- A swinging weight that winds a wristwatch as the wrist moves; seen through the rear window.
- Datum: the bearing's axis and the window's inner face, heights toward the movement.
- It is bonded to a ball bearing's outer ring, 4.0 mm across, from height 0.4 to 1.6. An eccentric on the same ring has its rear face at 1.0.
- Torque needed at full wind: 0.04 N mm before friction, in either direction. Several times that is wanted.
- Limits: the case back has a ledge at radius 16.9. Screw heads hang down to height 1.15 outside radius 17.0. A pawl wheel hangs down to 1.3 and reaches out to radius 12.0. The movement's bridge lies at 1.85.
- Under water pressure the window bows inward by about 0.09.
- 50 a year.

Torque comes from mass far from the axis on one side, so the rotor is a half disc as large as the back allows: radius 16.7, with 0.2 to the ledge.

Height is the other limit. Inside radius 12.3 the pawl wheel is in the way, so there the web is 0.8 thick and passes 0.3 below it. Outside, the rim is 1.5 thick and stays 0.15 from the bridge. The rear face is 0.2 from the window, more than its bow.

In brass the moment is about 0.032 kg mm, which gives 0.31 N mm, over seven times the need. At 0.8 thick throughout it would give 0.21.

The outline is laser-cut from C260 sheet. The web is then milled in one round recess, which leaves the rim. A 4.02 bore in a hub of radius 3.4 leaves room for the bond on the bearing. The piece is gold-plated, as it is on show.

The part in FreeCAD (millimetres):

```python
"""Rotor; z = 0 is its rear face, 0.2 above the window's inner face, and z points toward the movement."""

import FreeCAD as App
import Part
from FreeCAD import Vector

ROTOR_R = 16.7
ROTOR_RIM = 12.3
ROTOR_T = 1.5
ROTOR_WEB = 0.8
ROTOR_HUB = 3.4
ROTOR_BEARING = (2, 4, 1.2)
ROTOR_SEAT = ROTOR_BEARING[1] + 0.02

hub = Part.makeCylinder(ROTOR_HUB, ROTOR_T)

rotor = Part.makeCylinder(ROTOR_R, ROTOR_T, Vector(0, 0, 0), Vector(0, 0, 1), 180)
rotor.rotate(Vector(0, 0, 0), Vector(0, 0, 1), 180)
rotor = rotor.fuse(hub).removeSplitter()

recess = Part.makeCylinder(ROTOR_RIM, ROTOR_T, Vector(0, 0, ROTOR_WEB))
seat = Part.makeCylinder(ROTOR_SEAT / 2, ROTOR_T + 2, Vector(0, 0, -1))
rotor = rotor.cut(recess).cut(seat).removeSplitter()

result = rotor
Part.show(result)
```
